The spindle brake of an indexing head has two shoes, drawn together by a hand-turned shaft. Design the shaft. Depths are from the outer face of the fixed-length bushing that it pulls against.
- Bushing: 12.1 mm bore, 45 mm long, its mouth widened to 14 mm. It pushes the near shoe.
- Near shoe: 10.5 mm hole, at 45 to 65 mm depth.
- Return spring: 10.4 mm inside, between the shoes.
- Far shoe: M10 thread, at 125 to 145 mm depth. The shoes close by less than 1 mm.
- Outside, a lever hub with a 24-point socket, 10 mm across flats and 8.3 mm deep, is held by an M6 screw on the axis.
- The lever gives 9.9 N m, which makes a pull of about 4.5 kN.
- Coolant must not reach the shoes along the shaft.
- Quantity: 600 a year.

The shaft is a long screw with a collar: turning it draws the far shoe inward while the collar pushes bushing and near shoe toward it. The spring's 10.4 mm bore limits the shank to 10 mm, which suits the M10 thread. At 4.5 kN the thread carries 4,500 / 58 = 78 MPa, modest for C45.

The thread is 27 mm long and starts 8 mm before the far shoe, so the shoe can close without running out of thread. Inside the bushing the shaft grows to 12 mm, to run closely there. A groove in this part holds an O-ring of 1.5 mm cord in a 1.2 mm gap, which keeps coolant out.

The 18 mm collar turns on the bushing under the full pull, so it is hardened. Outside it, a hexagon 8 mm long takes the hub, with an M6 thread in its end. The shaft is 157 mm long and slim, so it is turned with a tailstock. It is blackened.

CAD program (build123d, mm):

```python
"""Clamp shaft. z runs outward along its axis; the bushing's outer face lies at z = 95, so a depth in the brief is 95 - z."""

from build123d import *

PLAY = 0.04
EDGE = 0.5
COARSE = {4: 0.7, 5: 0.8, 6: 1, 8: 1.25, 10: 1.5, 12: 1.75}


def up(z):
    return Pos(0, 0, z)


def steps(z, *lands, bore=False, edge=EDGE):
    """The outline (r, z) of a shaft or bore from z upward, edges broken. A land is (d, end) or a cone (d, d, end)."""
    air = 1000 if bore else 0
    corners, outline = [Vector(air, z)], []
    for *d, end in lands:
        corners += [p for p in (Vector(d[0] / 2, z), Vector(d[-1] / 2, end)) if p != corners[-1]]
        z = end
    corners.append(Vector(air, z))
    for a, b, c in zip(corners, corners[1:], corners[2:]):
        u, v = (b - a).normalized(), (c - b).normalized()
        outline += [b - u * edge, b + v * edge] if u.cross(v).Z * (-1 if bore else 1) > 0.9 else [b]
    return [(round(p.X, 4), round(p.Y, 4)) for p in outline]


SHOE_Z = (30, 50)
CLAMP_D = 10
BUSH_END = 95
COLLAR_END = 100
HEX = 10
HEX_L = 8
SHAFT_GROOVE = (9.7, 74, 76.1)
CLAMP_SHAFT = steps(1 - SHOE_Z[1], (CLAMP_D, SHOE_Z[1] + 2), (CLAMP_D, 12, SHOE_Z[1] + 5), (12, BUSH_END), (18, COLLAR_END), (12, COLLAR_END + HEX_L), edge=0.8)


def turned(outside, bore=None, mode=Mode.ADD, at=(0, 0)):
    with BuildSketch(Plane.XZ) as half:
        Polygon(*outside, *(bore or [(0, outside[0][1]), (0, outside[-1][1])])[::-1], align=None)
    revolve(Pos(*at) * half.sketch, Pos(*at).z_axis, mode=mode)


def groove(d, z0, z1, at=(0, 0)):
    turned([(d, z0), (d, z1)], [(d / 2, z0), (d / 2, z1)], Mode.SUBTRACT, at)


def rod(d, z0, z1, *places, mode=Mode.ADD):
    with Locations(*places or [(0, 0)]), Locations(up((z0 + z1) / 2)):
        Cylinder(d / 2, abs(z1 - z0), mode=mode)


def hole(d, z0, z1, *places):
    rod(d, z0, z1, *places, mode=Mode.SUBTRACT)


def tapped(d, depth, *mouths):
    """Blind threads, with two pitches of drilled hole under them."""
    hole(d, -depth, 0, *mouths)
    hole(round(d - COARSE[d], 1), -depth - 2 * COARSE[d], 0, *mouths)


with BuildPart() as part:
    turned(CLAMP_SHAFT)
    groove(*SHAFT_GROOVE)
    with BuildSketch(Plane.XY.offset(COLLAR_END)):
        Circle(HEX)
        RegularPolygon(HEX / 2 - PLAY, 6, major_radius=False, mode=Mode.SUBTRACT)
    extrude(amount=HEX_L, mode=Mode.SUBTRACT)
    tapped(6, 13, up(COLLAR_END + HEX_L))

result = part.part
```
